An electrician wires a wall-hung resistor by letting this plate down from the guard's floor; it carries both cable glands and the terminals. Datum: wall, centre line (x), underside of the floor (z = 0).

- Floor: 1 mm thick, window 64 wide, 7.5 to 70.5 from the wall.
- M4 screws: x = ±30.5 at 77 from the wall, x = ±38 at 29.
- Glands: M16 at x = -17, M20 at x = 17, both 29 from the wall; nuts 3 high.
- Terminal block: 45 wide, 20 high, 26 deep, two M3 screws 23 apart. Its mouths face down, at least 30 above the nuts.
- One M4 earth stud beside it.
- Released, the plate must hang by itself with the whole block below the floor. The leads allow 60 mm of drop.
- Cable pull: 150 N down on the M20 gland.

The terminals have to travel with the glands, so I fold an upstand from the plate's rear edge and screw the block to it. The upstand is 62 wide and passes the window. At its top, ears 72 wide do not, so they catch on the floor after 55 mm. The block's top then hangs 1 mm below the floor. Turned corner to corner, the ears go in through the window at assembly.

The M20 gland lies between two screws 76 apart. The pull bends the plate by 150 x 21 x 55 / 76 = 2,280 N·mm. On the 51.7 mm left beside the hole that is about 118 MPa in 1.5 mm steel, without counting the upstand; 1 mm would reach 265 MPa.

Gland holes are 0.3 mm over their threads. Block nuts and earth stud are pressed in. The 86 x 72 mm outline, with 6 mm corners, is laser cut and covers the window at the front and sides.

The model, in CadQuery:

```python
"""Gland plate. Its upstand carries the terminals; the ears are wider than the window, and pass it only corner to corner.

z = 0 is the plate's underside, 1.5 below the underside of the floor; the wall is y = 0 and the front is -y.
"""

import cadquery as cq

T, BEND_R = 1, 1  # galvanised sheet, inside radius of its bends
M4_HOLE = 4.5
STUD_HOLE = 4
M3_CLINCH_HOLE = 4.2
GLAND_X, GLAND_Y, GLAND_PLAY = 17, -29, 0.3  # M16 x 1.5 and M20 x 1.5 entries to EN 60423
HATCH = (86, 72)
HATCH_T = 1.5
HATCH_R = 6
HATCH_SCREWS = [(s * x, y) for x, y in ((30.5, -77), (38, GLAND_Y)) for s in (-1, 1)]
UPSTAND_Y, UPSTAND_W, UPSTAND_H, EARS = -12.5, 62, 63.5, (72, 6)
HATCH_REAR = UPSTAND_Y - HATCH_T
GLANDS = {16: dict(x=-GLAND_X, hexagon=18, nut=19, nut_h=2.8, cable=7, length=21.5, saddle=19, screws=13.6),
          20: dict(x=GLAND_X, hexagon=22, nut=24, nut_h=3, cable=13, length=22.5, saddle=23, screws=17)}
POLE_PITCH = 11.5
BLOCK_AT, EARTH_AT = (-7.5, 45.5), (24, 40)  # on the upstand; the poles open downward, 30 above the glands
BLOCK_SCREWS = [(BLOCK_AT[0] + s * POLE_PITCH, BLOCK_AT[1]) for s in (-1, 1)]

plate = (
    cq.Workplane("XY")
    .center(0, HATCH_REAR - HATCH[1] / 2)
    .rect(*HATCH)
    .extrude(HATCH_T)
    .edges("|Z")
    .fillet(HATCH_R)
)
for thread, gland in GLANDS.items():
    plate = (
        plate.copyWorkplane(cq.Workplane("XY"))
        .moveTo(gland["x"], GLAND_Y)
        .circle((thread + GLAND_PLAY) / 2)
        .cutThruAll()
    )
plate = plate.copyWorkplane(cq.Workplane("XY")).pushPoints(HATCH_SCREWS).circle(M4_HOLE / 2).cutThruAll()

bend_r = BEND_R / T * HATCH_T  # the inside radius grows with the thickness
bend_top = HATCH_T + bend_r
upstand = (
    cq.Workplane("YZ")
    .moveTo(HATCH_REAR - HATCH_T, 0)
    .lineTo(UPSTAND_Y - bend_r, 0)
    .tangentArcPoint((UPSTAND_Y + HATCH_T, bend_top), relative=False)
    .lineTo(UPSTAND_Y + HATCH_T, UPSTAND_H)
    .lineTo(UPSTAND_Y, UPSTAND_H)
    .lineTo(UPSTAND_Y, bend_top)
    .tangentArcPoint((UPSTAND_Y - bend_r, HATCH_T), relative=False)
    .lineTo(HATCH_REAR - HATCH_T, HATCH_T)
    .close()
    .extrude(UPSTAND_W / 2, both=True)
)
ears = (
    cq.Workplane("XZ", origin=(0, UPSTAND_Y, 0))
    .center(0, UPSTAND_H - EARS[1] / 2)
    .rect(*EARS)
    .extrude(-HATCH_T)
)
plate = plate.union(upstand).union(ears)

for d, places in ((M3_CLINCH_HOLE, BLOCK_SCREWS), (STUD_HOLE, [EARTH_AT])):
    plate = (
        plate.copyWorkplane(cq.Workplane("XZ", origin=(0, UPSTAND_Y, 0)))
        .pushPoints(places)
        .circle(d / 2)
        .cutThruAll()
    )

result = plate
```
